A servo has to sit over the centre of a platform, output downward, carried by three winch brackets. Datum: the output axis and the brackets' flat tops.

Each top is 10 mm wide, from 8.5 to 18.5 mm outward, and runs from 16.5 to 57 mm anticlockwise aside. M4 screws come up through it at 13.5 outward, 27 and 47 aside, and stand 4.5 mm proud. The outward directions are at 30, 150 and 270 degrees from the servo's long direction.

The servo case is 45.2 × 24.7 mm, with its axis 10.1 mm from one end. Its underside has M2 threads 8.3 and 29 mm along, 10.25 to each side, and a 20 mm pad round the output. The horn, 20 mm wide, and the coupling under it, 20.5 mm wide, hang 19 mm below that face; the servo rises 33.5 mm above it. A plate lies 6.5 mm below datum, a sensor seat 53.5 mm above.

Stall torque is 2.9 N m. Indoors, 20 a year.

Three feet in three directions, a seat and the piers between them make an awkward shape for cutting but an easy one to print. PETG is tough enough: at stall, 2.9 N m shared by six screws at 30 and 49 mm radius is about 12 N each.

The seat's upper face is 17.5 mm above the brackets. That leaves 5 mm between coupling and plate, and 2.5 mm between servo and sensor seat.

The seat is 50 × 30 × 3 mm. A 20.6 mm hole locates the servo's pad and lets the horn through. The coupling would have only 0.05 mm a side there, too little for a printed hole, so it is screwed to the horn from below once the servo is seated. Three M2 screws come from below, in shallow recesses. The fourth place lies above a foot, where no driver reaches it.

The feet are 10 mm wide and up to 12.5 mm tall, and fill the flat landings. Their undersides take melted-in M4 brass inserts, with clearance above for the screw ends. It prints standing on its feet, with supports under the seat.

The model, in CadQuery:

```python
"""Servo cradle. Three feet on the winches' arms carry the servo's seat; x runs along the servo."""

import math
import cadquery as cq

STATIONS = (60, 180, 300)
LEAD, BREAK = 0.5, 0.3  # lead-in of pockets and bores; broken edge
M2_FREE = 2.4
M5_FREE = 5.5
M4_INSERT_D = 5
FOOT_U = 13.5
FOOT_W = 10
FOOT_FROM = 17
FOOT_TO = 57
FOOT_VS = (27, 47)
SERVO_TURN = 30
SERVO_HOLES = ((8.3, -10.25), (8.3, 10.25), (29, 10.25), (29, -10.25))
HORN_D = 20
FOOT_H, STEP_H, STEP_U = 12.5, 4.5, 37
SEAT_FROM, SEAT_TO, SEAT_W, SEAT_H, SEAT_T, SEAT_BEVEL = -11.5, 38.5, 30, 17.5, 3, 4.5
TAB_U, TAB_V, TAB_H, TAB_HEEL = -21.5, 9.5, 16.8, (-10, -3, 9.5)
RAMP_U, RAMP_VS = -24.5, (-12.5, -6.5)  # from the tab down to the front foot
TAIL_PIER = ((STEP_U, 9), (35, 7), (28.5, 7), (28.5, -8.5))
SPOT_D, SPOT_DEPTH = 4.2, 1  # under the servo's screws
REAR_PIER, FRONT_PIER = ((11, 13.5), (-2, 13.5)), ((-10.5, -12), (-10.5, -7), (-20, -5))


def turned(angle, u, v):
    c, s = math.cos(math.radians(angle)), math.sin(math.radians(angle))
    return (u * c - v * s, u * s + v * c)


def outline(points, plane="XY", offset=0):
    """A polygon on a plane."""
    return cq.Workplane(plane).workplane(offset=offset).polyline(points).close()


def bore(places, z, d, depth):
    return cq.Workplane("XY", origin=(0, 0, z)).pushPoints(places).circle(d / 2).extrude(depth)


def foot_point(station, u, v):
    return turned(station - SERVO_TURN, u, v)


inner, outer, half, under = FOOT_U - FOOT_W / 2, FOOT_U + FOOT_W / 2, SEAT_W / 2, SEAT_H - SEAT_T
toe, heel, heel_z = TAB_HEEL

part = cq.Workplane("XY")
for a in STATIONS:
    part = part.union(
        outline([foot_point(a, *p) for p in ((inner, FOOT_FROM), (outer, FOOT_FROM), (outer, FOOT_TO), (inner, FOOT_TO))]).extrude(FOOT_H)
    )

tail_pier = outline([(FOOT_TO, -inner), *TAIL_PIER]).extrude(FOOT_H)
tail_post = outline([(STEP_U, -inner), *TAIL_PIER]).extrude(under)
rear_pier = outline(
    [foot_point(STATIONS[0], inner, FOOT_FROM + SEAT_T), foot_point(STATIONS[0], outer, FOOT_FROM + SEAT_T), *REAR_PIER]
).extrude(TAB_H)
front_pier = outline(
    [foot_point(STATIONS[1], inner, FOOT_FROM + 1), *FRONT_PIER, foot_point(STATIONS[1], FOOT_U, FOOT_FROM + SEAT_T)]
).extrude(under)
seat = outline(
    [(SEAT_FROM, under), (SEAT_TO, under), (SEAT_TO, under + 1), (SEAT_TO - SEAT_BEVEL, SEAT_H), (SEAT_FROM, SEAT_H)], "XZ"
).extrude(half, both=True)
tab = outline(
    [(TAB_V, TAB_H), (TAB_V, under), (heel, heel_z), (toe, heel_z), (-half, under), (-half, TAB_H)], "YZ", TAB_U
).extrude(SEAT_FROM - TAB_U)
ramp = outline([(TAB_U, TAB_H), (RAMP_U, FOOT_H), (TAB_U, FOOT_H)], "XZ", -RAMP_VS[1]).extrude(RAMP_VS[1] - RAMP_VS[0])

part = (
    part.cut(outline([(FOOT_FROM, -inner), (FOOT_FROM, -outer), (STEP_U, -outer), (STEP_U, -inner)], "XY", STEP_H).extrude(FOOT_H))
    .union(tail_pier)
    .union(tail_post)
    .union(rear_pier)
    .union(front_pier)
    .union(seat)
    .union(tab)
    .union(ramp)
    .edges("|Z")
    .filter(lambda e: math.hypot(e.Center().x, e.Center().y) > FOOT_TO)
    .fillet(2 * BREAK)  # the feet's outer corners
    .copyWorkplane(cq.Workplane("XY", origin=(0, 0, SEAT_H)))
    .cskHole(HORN_D + 2 * BREAK, HORN_D + 2 * (BREAK + LEAD), 90, SEAT_T)  # pilot for the servo's nose
)

bolts = [foot_point(a, FOOT_U, v) for a in STATIONS for v in FOOT_VS]
result = (
    part.cut(bore(SERVO_HOLES[:3], SEAT_H, M2_FREE, -SEAT_T))
    .cut(bore(SERVO_HOLES[:3], under, SPOT_D, SPOT_DEPTH))
    .cut(bore(bolts, 0, M4_INSERT_D, STEP_H))
    .cut(bore(bolts, STEP_H, M5_FREE, FOOT_H - STEP_H))
)
```
